We need the sleeve that encloses the motor and circuit board of a small laboratory gripper. It is slid on last over the finished inside, and it comes off for repairs inside, so nothing may be attached to it.

Take the centre of the sleeve as datum. The housing's front block and its floor lie 29.2 mm apart, and the sleeve fills that gap. At the front it fits over a metal plate, 47.3 x 57.8 mm with 9.9 mm corner radii and 3 mm thick. At the back it fits over a spigot of the same outline, 1.2 mm high. Four M2.5 screws run the full length at (±22.25, ±29) mm and clamp the stack at 0.08 N m each.

The outside may not exceed 57 x 72 mm. The hand is wiped with alcohol and should be light. 100 a year, with no tooling budget.

A plain tube with two piloted ends does this job. With no money for a mould, I mill it from acetal, which is light and stands alcohol.

The opening is 47.5 x 58 mm with R10 corners, 0.1 mm clear of plate and spigot on every side. A 0.3 mm chamfer at both ends leads it over them.

The large inner radius leaves the corners full, and the screws run there in 2.9 mm holes with 1.7 mm of wall toward the inside. The outer corners are R4 about the screw axes, which leaves 2.5 mm outside each hole. The outside comes to 52.5 x 66 mm, with walls of 2.5 and 4 mm.

Each screw clamps with roughly 0.08 / (0.2 x 0.0025) = 160 N. Four of them on about 700 mm² of end face give 0.9 MPa, low enough for acetal under lasting load.

The holes are 29.2 mm deep, so they are drilled from both ends.

The model, in CadQuery:

```python
"""Body. The sleeve round the motor and the board. No wire is fixed to it, so it goes on last.

The sleeve's centre, the brief's datum, is at (-6.75, 0, 14.6) here; z runs from the floor at 0 to the front block.
"""

import cadquery as cq

CLEAR_HOLE = 2.9
LEAD_IN = 0.3
BODY_X0 = -33
BODY_X1 = 19.5
HOUSING_W = 66
BODY_H = 29.2
BODY_R = 4
BODY_X, BODY_L = (BODY_X0 + BODY_X1) / 2, BODY_X1 - BODY_X0
END_WALL = 4
SIDE_WALL = 2.5
CAVITY_R = 10
BODY_SCREWS = [(x, sy * (HOUSING_W / 2 - BODY_R)) for x in (BODY_X0 + BODY_R, BODY_X1 - BODY_R) for sy in (-1, 1)]


def body_outline():
    return cq.Sketch().rect(BODY_L, HOUSING_W).vertices().fillet(BODY_R).reset()


def cavity_outline():
    """The room in the body; the corners stay full for the screws."""
    return (
        cq.Sketch()
        .rect(BODY_L - 2 * SIDE_WALL, HOUSING_W - 2 * END_WALL)
        .vertices()
        .fillet(CAVITY_R)
        .reset()
    )


cavity = cq.Workplane("XY", origin=(BODY_X, 0, 0)).placeSketch(cavity_outline()).extrude(BODY_H)
screw_holes = cq.Workplane("XY").pushPoints(BODY_SCREWS).circle(CLEAR_HOLE / 2).extrude(BODY_H)

# the rims of the cavity, clear of the outer edges
rims = cq.selectors.BoxSelector(
    (BODY_X0 + SIDE_WALL / 2, -HOUSING_W / 2 + END_WALL / 2, -1),
    (BODY_X1 - SIDE_WALL / 2, HOUSING_W / 2 - END_WALL / 2, BODY_H + 1),
)

body = (
    cq.Workplane("XY", origin=(BODY_X, 0, 0))
    .placeSketch(body_outline())
    .extrude(BODY_H)
    .cut(cavity)
    .faces("<Z or >Z")
    .edges(rims)
    .chamfer(LEAD_IN)
    .cut(screw_holes)
)

result = body
```
